Under each drone motor sits a speed controller, in a plastic ring that needs a bottom. That bottom must also carry the controller's heat into the air from the propeller above.

Datum: the motor's axis; x points outward along the arm.

- Recess in the ring: 57 mm across, running in tangents to a neck 17.2 mm wide at x −30.2; 2 mm deep.
- Four M3 screws enter from below at radius 23.5 mm, 45° off the x axis.
- The controller's flat base, 37 × 24 mm, centred at x −1.5, lies on it in thermal paste and is pressed down from above.
- A signal lamp in that base, on the datum axis, must be visible from below.
- The arm rises 8° outward. Rain that gets in must run out.
- Quantity: 18,000 a year.

Heat decides the material: the plate is the controller's shortest path to the moving air. 5052-H32 aluminium conducts far better than any plastic and stands rain when anodised. At 2 mm it fills the recess flush.

The outline follows the recess with 0.2 mm of play, 56.6 mm across, and its neck has 3 mm corners. Four 3.2 mm holes pass the screws.

A 9 mm hole in the middle shows the lamp. It takes only 64 of the base's 888 mm², so most of the contact remains.

Because the arm rises outward, water gathers at the inner end. A 3 mm drain sits there at x −25, 3.5 mm clear of the controller's edge, which ends at x −20.

With 18,000 flat pieces a year a progressive die pays. It locates the strip on the screw holes.

The part in build123d (millimetres):

```python
"""Floor plate. Shuts the pod from below and is the controller's heat sink"""

import math
from build123d import *

CUT = Mode.SUBTRACT
M3_CLEAR = 3.2
POD_WINDOW = 9
DRAIN_D, DRAIN_AT = 3, -25  # at the pod's lowest end
PLATE_D = 56.6
PLATE_T = 2
PLATE_NECK = (-30, 8.5)
PLATE_SCREW_R = 23.5
PLATE_CORNER = 3


def teardrop(d, neck, z):
    """A circle that runs on in two tangents to a flat neck."""
    x, y = neck
    turn = math.atan2(y, x) - math.acos(d / 2 / math.hypot(x, y))
    tangent = (d / 2 * math.cos(turn), d / 2 * math.sin(turn))
    with BuildSketch(Plane.XY.offset(z)) as sketch:
        with BuildLine():
            ThreePointArc((tangent[0], -tangent[1]), (d / 2, 0), tangent)
            Polyline(tangent, (x, y), (x, -y), (tangent[0], -tangent[1]))
        make_face()
    return sketch.sketch


def plate_outline():
    with BuildSketch() as sketch:
        add(teardrop(PLATE_D, PLATE_NECK, 0))
        fillet(sketch.vertices().group_by(Axis.X)[0], PLATE_CORNER)
    return sketch.sketch


with BuildPart() as plate:
    with BuildSketch():
        add(plate_outline())
        with PolarLocations(PLATE_SCREW_R, 4, 45):
            Circle(M3_CLEAR / 2, mode=CUT)
        Circle(POD_WINDOW / 2, mode=CUT)  # the controller's lamp shows through it
        with Locations((DRAIN_AT, 0)):
            Circle(DRAIN_D / 2, mode=CUT)
    extrude(amount=PLATE_T)

result = plate.part
```
